One link joins the shoulder and elbow of a robot arm, beside both joints. 150 a year.

Datum: the plane of both reducers' output faces; origin on the shoulder axis; x toward the elbow axis, at 700 mm; seen from the back.

- Shoulder output: Ø132 spigot; nine M10 on Ø100, in threes 24° apart, centred at 60°, 180° and 300°; 8 mm pin at 0°.
- Elbow output: turned half round, Ø108, M8 on Ø82.
- Spent grease leaves inside seal rings of Ø64 and Ø46 and must reach the outside.
- Cables enter and leave at the back, along both axes. M5 clips: (116, 25), (626, −25). M5 connector: (588, ±22). Seats 29 mm behind the datum.
- Earth wire, M5: (−25, −43.3), on the shoulder hub's floor, 18 mm behind the datum.
- Lids, M5: (−75.3, ±20.2), (−13.5, ±76.8), (72, ±57.5), (143.9, ±26.5); mirrored at the elbow.
- Bending 1,960 N m, twist 580 N m.
- Room: 5 mm before the datum to 78 behind, lids included.

Twist decides the section, since the load hangs beside the link. I make it a closed box with 8 mm walls, cast in A356 round a sand core and heat treated. The core rests in two windows in the back, which later let in the output screws and cables.

The waist is about 133 × 71 mm. Twist gives 580,000 / (2 × 125 × 63 × 8) = 4.6 MPa there, and the full bending moment about 20 MPa. The windows' edges are the weak places and need a test.

Each hub has an 18 mm floor under the output screws and a 3 mm deep pilot that centres it. The pin hole only sets the angle. A drilled gallery takes the grease from each output face to the hub's rim, where a plug can be reached.

Hub faces, pilots and holes are machined from the front, lid face and clip seats from the back, whose outer edge gets a 1 mm chamfer.

CAD program (FreeCAD, mm):

```python
"""Lower arm. The brief's datum plane lies at y = 95 and the back looks toward +y; the brief's second axis is -z."""

import math
import FreeCAD as App
import Part
from FreeCAD import Vector

LOWER_ARM = 700
DRAFT = math.tan(math.radians(1.1))
STOCK = 3
PILOT = 3
GREASE_WAY = -60
GALLERY = 8
GALLERY_Y = 105
ARM_FACE, ARM_BACK, ARM_WALL, HUB_FLOOR, HUB_R, HEAD_R = 92, 165, 8, 113, 111, 92
RV80 = dict(out=132, out_circle=100, out_screw=10)
RV42 = dict(out=108, out_circle=82, out_screw=8)
ARM_EDGE = 1
PITCH = {3: 0.5, 4: 0.7, 5: 0.8, 6: 1, 8: 1.25, 10: 1.5, 12: 1.75, 16: 2}
TAP_DRILL = {3: 2.5, 4: 3.3, 5: 4.2, 6: 5, 8: 6.8, 10: 8.5, 12: 10.2, 16: 14}
CLEAR = {3: 3.4, 4: 4.5, 5: 5.5, 6: 6.6, 8: 9, 10: 11, 12: 13.5}
FINE, GALLERY_THREAD = 1, 11  # pitch and depth of the thread for a grease fitting


def polar(r, angle, centre=(0, 0)):
    return (centre[0] + r * math.cos(math.radians(angle)), centre[1] + r * math.sin(math.radians(angle)))


def near(y, x=0, z=0):
    """A face at y that looks toward -y; its axes are x and z."""
    return App.Placement(Vector(x, y, z), App.Rotation(Vector(1, 0, 0), 90))


def far(y, x=0, z=0):
    """A face at y that looks toward +y; its axes are x and -z."""
    return App.Placement(Vector(x, y, z), App.Rotation(Vector(1, 0, 0), -90))


def flipped(points):
    return [(u, -v) for u, v in points]


def wrap(circles, inset=0):
    """The outline of tangents and arcs that runs anticlockwise round circles (u, v, r); a negative r is a hollow curve."""
    rounds = [(Vector(u, v, 0), r - inset) for u, v, r in circles]
    normals = []
    for (a, ra), (b, rb) in zip(rounds, rounds[1:] + rounds[:1]):
        normals.append(math.atan2((b - a).y, (b - a).x) - math.acos((ra - rb) / (b - a).Length))
    edges = []
    for k, (centre, r) in enumerate(rounds):
        start, end = normals[k - 1], normals[k]
        sweep = (end - start) % math.tau if r > 0 else -((start - end) % math.tau)
        arc = [centre + Vector(math.cos(t), math.sin(t), 0) * r for t in (start, start + sweep / 2, end)]
        after, r_after = rounds[(k + 1) % len(rounds)]
        line_end = after + Vector(math.cos(end), math.sin(end), 0) * r_after
        edges += [Part.Arc(*arc).toShape(), Part.LineSegment(arc[2], line_end).toShape()]
    return Part.Wire(edges)


def sculpt(circles, stations):
    """A body through one side outline, drawn in by an inset at each (y, inset)."""
    return Part.makeLoft([wrap(circles, inset).transformed(near(y).toMatrix()) for y, inset in stations], True, True)


def rod(plane, d, z0, z1, at=(0, 0)):
    return Part.makeCylinder(d / 2, abs(z1 - z0), Vector(*at, min(z0, z1))).transformed(plane.toMatrix())


def spun(profile, plane, at=(0, 0)):
    """A profile of (radius, height) revolved about the plane's normal."""
    points = [Vector(r, 0, z) for r, z in profile]
    solid = Part.Face(Part.makePolygon(points + points[:1])).revolve(Vector(0, 0, 0), Vector(0, 0, 1), 360)
    return solid.translated(Vector(*at, 0)).transformed(plane.toMatrix())


def stub(plane, d, z0, z1, at=(0, 0), taper=2 * DRAFT):
    """A cast boss, d across at its end z1."""
    return spun([(0, z0), (d / 2 + abs(z1 - z0) * taper, z0), (d / 2, z1), (0, z1)], plane, at)


def facing(plane, d, at, low=0, stock=STOCK):
    """A round seat, cleaned up from its stock."""
    return [rod(plane, d, low, low + stock + 1, p) for p in at]


def flat(plane, u0, v0, u1, v1, stock=STOCK):
    return [Part.makeBox(u1 - u0, v1 - v0, stock + 1, Vector(u0, v0, 0)).transformed(plane.toMatrix())]


def bore(plane, d, high, low, at, lead=0.5):
    """A fitting bore or recess, with its lead-in chamfer."""
    r = d / 2
    return [spun([(0, low), (r, low), (r, high - lead), (r + lead, high), (0, high)], plane, p) for p in at]


def drilled(plane, d, high, low, at):
    return [rod(plane, d, low, high, p) for p in at]


def tapped(plane, size, high, low, at):
    r, core, deep = size / 2, TAP_DRILL[size] / 2, low - 3 * PITCH[size]
    return [spun([(0, deep), (core, deep), (core, low), (r, low), (r, high), (0, high)], plane, p) for p in at]


def gallery(plane, low):
    """A grease way, with the fine thread of a plug or pipe at its mouth."""
    r = GALLERY / 2
    core = r - FINE / 2
    return [spun([(0, low - 0.6 * core), (core, low), (core, -GALLERY_THREAD), (r, -GALLERY_THREAD), (r, 0), (0, 0)], plane)]


def out_holes(rv):
    """A cycloidal reducer's output screws stand in three groups of three; its dowel stands between two groups."""
    return [polar(rv["out_circle"] / 2, group + a) for group in (0, 120, 240) for a in (-24, 0, 24)]


def out_dowel(rv):
    return [polar(rv["out_circle"] / 2, 180)]


def output_ring_d(rv):
    return rv["out_circle"] - 36


def outlet_r(rv):
    return output_ring_d(rv) / 2 - 7


def grease_outlet(rv):
    """Inside the O-ring of the output's face; from it a gallery leads out between two groups of screws."""
    return [polar(outlet_r(rv), GREASE_WAY)]


def grease_recess(plane, rv, low, at):
    return facing(plane, output_ring_d(rv) - 6, [at], low - 2, stock=1)


ARM = [(0, 0, HUB_R - 3), (330, -2097, -2000), (LOWER_ARM, 0, HEAD_R - 2.5), (502, 340, -300), (400, 1040, -1000)]
ARM_WINDOW = [(0, 0, 70), (110, 0, 36)]
LID_SCREWS = [polar(78, 165), polar(78, 100), (72, 57.5), polar(43, 38, (110, 0))]  # of one half
CLIP_X, CLIP_REACH, CLIP_SEAT = (116, LOWER_ARM - 74), 25, 124
COUPLER_X = LOWER_ARM - 112
COUPLER_REACH = 22


def at_hubs(points):
    """Places that are given from one hub toward the other, at both."""
    return [*points, *((LOWER_ARM - u, -v, *more) for u, v, *more in points)]


ARM_SCREWS = at_hubs(LID_SCREWS + flipped(LID_SCREWS))
CLIP_SCREWS, COUPLER_SCREWS = [(CLIP_X[0], CLIP_REACH), (CLIP_X[1], -CLIP_REACH)], [(COUPLER_X, a * COUPLER_REACH) for a in (-1, 1)]
ARM_EARTH = polar(RV80["out_circle"] / 2, -120)  # between two groups of output screws
HUBS = ((0, HUB_R, RV80, -1), (LOWER_ARM, HEAD_R, RV42, 1))  # each reducer's dowel looks along the arm, so that the harness passes between its screws


def on_hub(points, x, turn):
    """Places on a reducer's output, as seen from the reducer."""
    return [(x + turn * u, -turn * v) for u, v in points]


def hub_outlet(x, r, turn):
    """The hub's rim where the grease gallery comes out"""
    (u, v), = on_hub([polar(1, GREASE_WAY)], 0, turn)
    turned = App.Rotation(Vector(0, 1, 0), Vector(-v, 0, u), Vector(u, 0, v), "ZXY")
    return App.Placement(Vector(x + (r - 1) * u, GALLERY_Y, (r - 1) * v), turned)


def arm_cuts():
    """The machined features, side by side."""
    # cover side
    side = far(ARM_BACK)
    cuts = [flat(side, -HUB_R - 4, -HUB_R - 4, LOWER_ARM + HEAD_R + 4, HUB_R + 4)]  # cover's face
    for x, r, rv, turn in HUBS:
        cuts.append(facing(side, rv["out_circle"] + 24, [(x, 0)], HUB_FLOOR - ARM_BACK, stock=2))  # seat of the output screws
    cuts += [
        facing(side, 19, CLIP_SCREWS + COUPLER_SCREWS, CLIP_SEAT - ARM_BACK, stock=2),  # seats of clips and connectors
        tapped(side, 5, 0, -10.5, ARM_SCREWS),  # covers' screws
    ]
    # window jig
    side = far(CLIP_SEAT)
    cuts += [
        tapped(side, 5, 0, -11.5, CLIP_SCREWS + COUPLER_SCREWS),  # screws of clips and connectors
        tapped(side, 5, HUB_FLOOR - CLIP_SEAT, HUB_FLOOR - CLIP_SEAT - 10, [ARM_EARTH]),  # earth screw
    ]
    # reducer side
    side = near(ARM_FACE)
    for x, r, rv, turn in HUBS:
        cuts += [
            facing(side, 2 * r + 2, [(x, 0)]),  # hub face
            bore(side, rv["out"], 0, -PILOT, [(x, 0)]),  # pilot of the output
            grease_recess(side, rv, -PILOT, (x, 0)),
            drilled(side, 6, -PILOT - 2, ARM_FACE + 1 - GALLERY_Y, on_hub(grease_outlet(rv), x, turn)),  # grease outlet
            drilled(side, CLEAR[rv["out_screw"]], -PILOT, ARM_FACE - HUB_FLOOR - 1, on_hub(out_holes(rv), x, turn)),  # output screws
            drilled(side, 8, -PILOT, ARM_FACE - HUB_FLOOR - 1, on_hub(out_dowel(rv), x, turn)),  # output dowel, reamed
        ]
    # gallery jigs
    for x, r, rv, turn in HUBS:
        cuts.append(gallery(hub_outlet(x, r, turn), outlet_r(rv) - 2 - r))  # grease gallery
    return cuts


def lower_arm_skin():
    face, back = ARM_FACE + 2, ARM_BACK + STOCK
    skin = sculpt(ARM, [(face, 12), (face + 11, 1.2), (back, 0)])
    rims = [e for e in skin.Edges if any(all(abs(v.Y - y) < 0.01 for v in e.Vertexes) for y in (face, face + 11))]
    skin = skin.makeFillet(7, rims)
    hubs = [stub(near(0, x), 2 * r - 3, -back, STOCK - ARM_FACE, taper=DRAFT) for x, r, rv, turn in HUBS]
    return skin.multiFuse(hubs).removeSplitter()


def lower_arm_room():
    floor, roof = ARM_FACE + 2 + ARM_WALL, ARM_BACK - ARM_WALL
    room = sculpt(ARM, [(floor, ARM_WALL + 8), (floor + 7, ARM_WALL + 1), (roof - 4, ARM_WALL), (roof, ARM_WALL + 4)])
    for x, r, rv, turn in HUBS:
        room = room.cut(stub(far(0, x), rv["out_circle"] + 30, floor - 2, HUB_FLOOR + 2, taper=0.8))
        room = room.cut(rod(hub_outlet(x, r, turn), GALLERY + 10, rv["out_circle"] / 2 - r, 0))
    room = room.cut([stub(far(0), 15, roof + 2, ARM_BACK - 17, at, 0.15) for at in ARM_SCREWS])
    # in the head those bosses meet the wall, and run on as ribs to the hub's floor, which feeds them
    room = room.cut([rod(far(0), 15, floor - 2, roof, at) for at in ARM_SCREWS if at[0] > LOWER_ARM])
    room = room.cut([stub(far(0), 13, floor - 2, CLIP_SEAT + 2, at) for at in CLIP_SCREWS + COUPLER_SCREWS])
    windows = at_hubs(ARM_WINDOW)
    openings = [
        Part.Face(wrap(window)).extrude(Vector(0, 0, 18 + 40)).transformed(far(ARM_BACK - 18).toMatrix())
        for window in (windows[:2], windows[2:])
    ]
    return room.multiFuse(openings).removeSplitter()


arm = lower_arm_skin().cut(lower_arm_room())
for waste in arm_cuts():
    arm = arm.cut(waste)
back_face = max(arm.Faces, key=lambda f: f.CenterOfMass.y)
result = arm.makeChamfer(ARM_EDGE, back_face.OuterWire.Edges)
Part.show(result)
```
